- Locks the hand-turned slew joint of a glazing robot's head in five positions: straight ahead, and 45° and 90° to each side.
- Datum: the upright kingpin's axis, x forward.
- It sits on top of the kingpin's barrel, which can have a 42 seat turned on it, 10 high.
- Behind the barrel stands a bracket plate, x −35 to −25, between two side plates that are 62 apart. Its top is level with the seat's foot.
- A sprung bolt, 15.9 in diameter, comes down from above at radius 50. Its tip reaches 9.5 below this part's upper face.
- The arm that carries the bolt turns 2.5 above that face.
- Load: 17 kN from the bolt, along the circle, in any position.
- Outdoors. 150 a year.

Open notches would be easier to find by hand, but 17 kN would spread their sides, so I use closed holes. There are five of them, 16.3 mm in diameter on a radius of 50 mm, which gives the bolt 0.4 mm of play.

The plate is 10 mm S355. About 8.5 mm of the bolt's full diameter engages, so the pressure is 17 000/(15.9 × 8.5) = 126 MPa, well under yield. The rim has a radius of 68 mm and leaves almost 10 mm outside each hole. The back is cut off at x −18, which leaves the same 10 mm behind the two end holes.

The load must go on into the bracket. A 42.3 mm bore sits on the barrel, and a tongue 60 mm wide runs back over the bracket plate, between the side plates, and is welded there. So the torque of about 850 N m does not hang on the barrel's weld alone. The laser cuts everything in one go.

The model, in CadQuery:

```python
"""Index plate. Its tongue is welded to the bracket's front. Bolt and holes take 17 kN, with 350 kg slewed a quarter and the head pitched a quarter."""

import cadquery as cq

LEVER_Y = 31
LEVER_T = 10
BARREL_D = 50
INDEX_R, INDEX_T, INDEX_HOLES_R, INDEX_SEAT, INDEX_BACK = 68, 10, 50, 42, 18
SLEW_LOCK = (16, 12, 56, 52)
PLAY = 0.3

back = (
    cq.Workplane("XY")
    .box(INDEX_R, 2 * INDEX_R, INDEX_T, centered=(False, True, False))
    .translate((-INDEX_BACK - INDEX_R, 0, 0))
)
tongue = (
    cq.Workplane("XY")
    .box(BARREL_D / 2 + LEVER_T, 2 * (LEVER_Y - 1), INDEX_T, centered=(False, True, False))
    .translate((-BARREL_D / 2 - LEVER_T, 0, 0))
)

plate = (
    cq.Workplane("XY")
    .circle(INDEX_R)
    .extrude(INDEX_T)
    .cut(back)
    .union(tongue)
    .faces(">Z")
    .workplane(origin=(0, 0, 0))
    .hole(INDEX_SEAT + PLAY)
    .polarArray(INDEX_HOLES_R, -90, 180, 5)
    .hole(SLEW_LOCK[0] + PLAY)
)

result = plate
```
